Your part is the spindle of a 32 g blower rotor that hangs vertically and turns at 8,600 rpm for five years.

Depths run down from the underside of the mounting plate. Two ball bearings with 3 mm bores sit at 0.3 to 3.3 and 4.1 to 7.1. Both inner rings need to slide a little, because a spring under the lower one preloads the pair with 1.9 N. A slit nylon washer, 2.3 mm bore and 0.4 mm thick, rests on the upper inner ring and keeps the rotor from dropping. It carries about 2.2 N. A label lies 1.0 mm above the datum and must not be touched.

At the lower end a brass bush, bored 2.97 mm, is pressed on from depth 8.8 to 13.6. That press is all that holds the rotor. We need 20,000 a year.

One diameter, 2.99 mm, serves both ends. It slides in the 3 mm inner rings, so the spring can preload them, and it is 0.02 mm over the bush's nominal bore. Held to h5 against an H6 bore, the press is 0.010 to 0.020 mm tight. A plain cylinder can also be ground centreless, through-feed, which suits this tolerance and quantity.

The material is 420 stainless steel, hardened to about 52 HRC against wear under the rings. The groove is turned while the bar is soft.

The length is 14.3 mm, from 0.7 mm above the datum, which leaves 0.3 mm under the label, to the bush's lower end before riveting. The groove is 0.5 mm wide and 2.3 mm in diameter, and its lower edge is level with the upper ring's face. Chamfers of 0.2 mm lead the shaft into bush and bearings.

The part in CadQuery (millimetres):

```python
"""Shaft. Z runs down from its upper end, which lies 0.7 mm above the underside of the mounting plate."""

import cadquery as cq

BEARING_OD = 7
BEARING_W = 3
BEARINGS = (0.3, 4.1)
LEAD_IN = 0.2
SHAFT_D = 2.99  # slides in the inner rings, so that the spring preloads them
SHAFT_TOP = -0.7
GROOVE_D = 2.3
GROOVE_W = 0.5
PRELOAD_L = 1.7
BUSH_L = 2.8
BUSH_TAIL = 0.5
YOKE_T = 1.5
YOKE_RIM = 3.6
TUBE_L = BEARINGS[1] + BEARING_W
BUSH_TOP = TUBE_L + PRELOAD_L
YOKE_H = BUSH_TOP + BUSH_L + YOKE_T - YOKE_RIM
SHAFT_L = YOKE_RIM + YOKE_H + BUSH_TAIL - SHAFT_TOP  # pressed flush with the bush's tail, against a flat anvil

groove = (
    cq.Workplane("XY", origin=(0, 0, BEARINGS[0] - GROOVE_W - SHAFT_TOP))
    .circle(BEARING_OD / 2)
    .circle(GROOVE_D / 2)
    .extrude(GROOVE_W)
)

result = (
    cq.Workplane("XY")
    .circle(SHAFT_D / 2)
    .extrude(SHAFT_L)
    .edges("%CIRCLE")
    .chamfer(LEAD_IN)
    .cut(groove)
)
```
